We need the moving table of a motorized slide, 400 a year, for a clean laboratory. Datum: middle of the slide base's foot, x along the travel of ±15 mm.

- **Below:** the base's rails are 42 mm wide over their outer faces and 24 high. Crossed 3 mm rollers run at y ±21.5, z 20.5, in rows about 50 mm long. Screws at the table's ends keep them in.
- **Drive:** a nut block with its top at z 24.5 and two M2.5 threads at x -3.25, y ±8.
- **Motor end, +x:** the table runs over the motor housing, which is 39.4 mm wide and reaches from x 37.5 to 52.5. The screw heads of its cover stand up to z 24.3. At x 52.5 the motor's plate rises to z 29.5. The hard stops lie 1 mm beyond the travel.
- **Above, at z 30:** either a crossing slide (M4 on a 50 mm square, 2 mm pins at y ±18.75) or a bracket. The bracket also uses M4 at x ±25 and pins at x ±18.75, both on y = 0, and its toe needs support within 4.5 mm of that line.
- **Side at y -30:** two sensor flags, M2.

The base's bolts, at x ±25 in 7.6 mm counterbores, must be reachable with the table on. Load: up to 225 N in any direction, 97.5 mm to one side of the middle and up to 90 mm above the top.

Acting vertically, the load makes 225 × 0.0975 = 22 N m, and the rollers carry it on narrow lines. The running flanks must therefore be hard: stainless 420, milled, hardened, then ground.

The section is an upside-down channel. Its 8 mm skirts carry the vees, and its 5.5 mm roof clears the rails by 0.5 mm and the screw heads on the motor housing by 0.2 mm. The vees run out at both ends for the grinding wheel, with lead-ins for the rollers.

Length follows from the bolts. At 70 mm, the table's end stands at x 20 when it is wound fully away, and the counterbore begins at 21.2. At the hard stop toward the motor, the same end stands at x 51, 1.5 mm short of the motor's plate.

The top is relieved by 0.3 mm over the middle 22 mm, so the next stage rests mainly on the outer lands. The bracket's toe would hang over that relief, so a pad of 59 by 9 mm stays at full height there and is ground with the rest. The nut block's screw heads sink beside it.

The corner M4 threads are blind and end above the vees.

The model, in build123d:

```python
"""Long table."""

import math
from typing import NamedTuple
from build123d import *

PITCH = {1.6: 0.35, 2: 0.4, 2.5: 0.45, 3: 0.5, 4: 0.7}
TAP_DRILL = {1.6: 1.25, 2: 1.6, 2.5: 2.05, 3: 2.5, 4: 3.3}
CLEAR = {2: 2.4, 2.5: 2.9, 3: 3.4, 4: 4.5, 5: 5.5}
POINT_ANGLE = 140
PIN_D = 2
PIN_SPAN = 37.5
PIN_SUNK = 3
PIN_HOLE = PIN_SUNK + 0.3
SLIDE_PATTERN, GONIO_PATTERN, GONIO_PIN_SPAN = 50, 32, 30  # the usual stage patterns: M4 on a 50 square, M3 on a 32 square
WIDTH, HEIGHT, EDGE = 60, 30, 0.7
SKIRT_Y, SKIRT_Z, CEILING = 22, 17, 24.5
RELIEF_W, RELIEF_D = 22, 0.3
PAD_L, PAD_W, PAD_R = 59, 9, 2  # a land in a long table's relief, ground with its top: the bracket's toe is bolted down on it
GUIDE_D = 3
GUIDE_Y = 21.5
GUIDE_Z = 20.5
VEE, VEE_MOUTH = GUIDE_D / math.sqrt(2), 4.6
STOP_Z = 20
TABLE_STOP_Y = 25.5
OVERRUN = 1  # from a limit sensor to the hard stop; flag, board and sensor together stray by 0.5 at most
STOP_PIN_D = 3


class Slide(NamedTuple):
    name: str
    base: float
    table: float
    travel: float
    rollers: int
    cover: tuple
    cover_screws: tuple

    @property
    def end(self):
        return self.base / 2

    @property
    def reach(self):
        return self.travel / 2 + OVERRUN

    @property
    def block(self):
        """The middle of the nut block, from the middle of the table."""
        return self.end - NOSE_L - CAP_T - self.reach - BLOCK_L / 2

    @property
    def stop_pin(self):
        return self.block - BLOCK_L / 2 - NUT_FLANGE_T - self.reach - STOP_PIN_D / 2


LONG = Slide("Long", 75, 70, 30, 14, (-15.5, 15.5), (-13, 13))
SHORT = Slide("Short", 60, 60, 20, 12, (-28.5, 21.5), (19,))
NOSE_L = 17
CAP_T = 2
NUT_FLANGE_T = 3.5
BLOCK_L = 11.5
BLOCK_SCREW_Y = 8
BLOCK_SEAT = 3.1
STRIP_SCREW_X = 10
STRIP_SCREW_Y = -26
FLAG_Z = 20.5
FLAG_SCREWS = (8, 12.5)
SIDES = (-1, 1)
WAYS = {"+X": (1, 0, 0), "-X": (-1, 0, 0), "+Y": (0, 1, 0), "-Y": (0, -1, 0), "+Z": (0, 0, 1), "-Z": (0, 0, -1)}
HANGING = (Align.CENTER, Align.CENTER, Align.MAX)


class Holes(NamedTuple):
    """Like holes in one face: the way that they open, their mouths, and how they are finished."""
    kind: str  # drill, tap, ream
    way: str
    at: list
    d: float
    depth: float
    blind: bool = False
    sink: float = 0
    seat: tuple = ()  # a counterbore's diameter and depth
    spot: bool = True  # not where a wall stands too near for the spot drill

    @property
    def drill(self):
        return {"drill": self.d, "tap": TAP_DRILL.get(self.d), "ream": round(self.d - 0.2, 1)}[self.kind]

    @property
    def drilled_depth(self):
        return self.depth + {"drill": 0, "tap": 1.5 * PITCH.get(self.d, 0) + 0.1, "ream": 0.6}[self.kind] * self.blind


def square(side):
    return [(a * side / 2, b * side / 2) for a in SIDES for b in SIDES]


def facing(way, at):
    return Plane(origin=at, z_dir=WAYS[way])


def bore(holes):
    """Cuts each set of holes into the part that is being built."""
    for h in holes:
        with Locations(*[facing(h.way, p).location for p in h.at]):
            Cylinder(h.d / 2, h.depth, align=HANGING, mode=Mode.SUBTRACT)
            if h.blind:
                Cylinder(h.drill / 2, h.drilled_depth, align=HANGING, mode=Mode.SUBTRACT)
                with Locations((0, 0, -h.drilled_depth)):
                    Cone(0, h.drill / 2, h.drill / 2 / math.tan(math.radians(POINT_ANGLE / 2)), align=HANGING, mode=Mode.SUBTRACT)
            if h.sink:
                Cone(h.d / 2, h.sink / 2, (h.sink - h.d) / 2, align=HANGING, mode=Mode.SUBTRACT)
            if h.seat:
                Cylinder(h.seat[0] / 2, h.seat[1], align=HANGING, mode=Mode.SUBTRACT)


def countersink(way, points, d):
    """A 90 degree lead-in at each mouth."""
    with Locations(*[facing(way, p).location for p in points]):
        Cone(0, d / 2, d / 2, align=HANGING, mode=Mode.SUBTRACT)


def span(xs, ys):
    """A rectangle between two pairs of limits."""
    (x0, x1), (y0, y1) = sorted(xs), sorted(ys)
    return Pos((x0 + x1) / 2, (y0 + y1) / 2) * Face.make_rect(x1 - x0, y1 - y0)


def rounded(xs, ys, radius):
    face = span(xs, ys)
    return face.fillet_2d(radius, face.vertices())


def bevelled(xs, ys, size):
    face = span(xs, ys)
    return face.chamfer_2d(size, size, face.vertices())


def slab(xs, ys, zs, mode=Mode.ADD):
    """A block between three pairs of limits."""
    with Locations(tuple(sum(limits) / 2 for limits in (xs, ys, zs))):
        Box(*(abs(b - a) for a, b in (xs, ys, zs)), mode=mode)


def both(half):
    return -half, half


def break_edges(part, size, z):
    """Chamfers the outer edges of the faces that look up at height z."""
    top = [f for f in part.faces().filter_by(Plane.XY) if abs(f.center().Z - z) < 1e-6]
    chamfer([e for f in top for e in f.outer_wire().edges()], size)


def way_mouths(length, way):
    return [(WAYS[way][0] * length / 2, y, GUIDE_Z) for y in both(GUIDE_Y)]


def vee_ways(length):
    """With a lead-in for the rollers at each end."""
    with BuildSketch() as vees:
        with Locations(*[(y, GUIDE_Z) for y in both(GUIDE_Y)]):
            RegularPolygon(VEE, 4)
    extrude(Plane.YZ * vees.sketch, length, both=True, mode=Mode.SUBTRACT)
    for way in ("-X", "+X"):
        countersink(way, way_mouths(length, way), VEE_MOUTH)


def flag_screws(s):
    return [side * (s.table / 2 - x) for side in SIDES for x in FLAG_SCREWS]


def slide_table_holes(s):
    half, roof = SLIDE_PATTERN / 2, HEIGHT - CEILING
    holes = [
        Holes("tap", "+Z", [(x, y, HEIGHT) for x, y in square(SLIDE_PATTERN)], 4, 5.8, blind=True),
        Holes("ream", "+Z", [(0, y, HEIGHT) for y in both((PIN_SPAN if s is LONG else GONIO_PIN_SPAN) / 2)], PIN_D, PIN_HOLE, blind=True),
        Holes("drill", "+Z", [(s.block, y, HEIGHT) for y in both(BLOCK_SCREW_Y)], CLEAR[2.5], roof, seat=(5, BLOCK_SEAT)),
        *[Holes("tap", way, [(WAYS[way][0] * s.table / 2, y, STOP_Z) for y in both(TABLE_STOP_Y)], 2.5, 4.8, blind=True) for way in ("-X", "+X")],
    ]
    if s is SHORT:  # with the goniometer's pattern
        return holes + [Holes("tap", "+Z", [(x, y, HEIGHT) for x, y in square(GONIO_PATTERN)], 3, roof),
                        Holes("tap", "-Z", [(x, STRIP_SCREW_Y, SKIRT_Z) for x in both(STRIP_SCREW_X)], 2, 3.2, blind=True)]
    return holes + [Holes("tap", "+Z", [(x, 0, HEIGHT) for x in both(half)], 4, roof),
                    Holes("ream", "+Z", [(x, 0, HEIGHT) for x in both(PIN_SPAN / 2)], PIN_D, PIN_HOLE, blind=True),
                    Holes("tap", "-Y", [(x, -WIDTH / 2, FLAG_Z) for x in flag_screws(s)], 2, 3.2, blind=True)]


s = LONG

with BuildPart() as table:
    extrude(Plane.XY.offset(SKIRT_Z) * bevelled(both(s.table / 2), both(WIDTH / 2), EDGE), HEIGHT - SKIRT_Z)
    break_edges(table, EDGE, HEIGHT)
    slab(both(s.table), both(SKIRT_Y), (0, CEILING), Mode.SUBTRACT)
    slab(both(s.table), both(RELIEF_W / 2), (HEIGHT - RELIEF_D, HEIGHT), Mode.SUBTRACT)
    if s is LONG:
        extrude(Plane.XY.offset(HEIGHT - RELIEF_D) * rounded(both(PAD_L / 2), both(PAD_W / 2), PAD_R), RELIEF_D)
    vee_ways(s.table)
    bore(slide_table_holes(s))

result = table.part
```
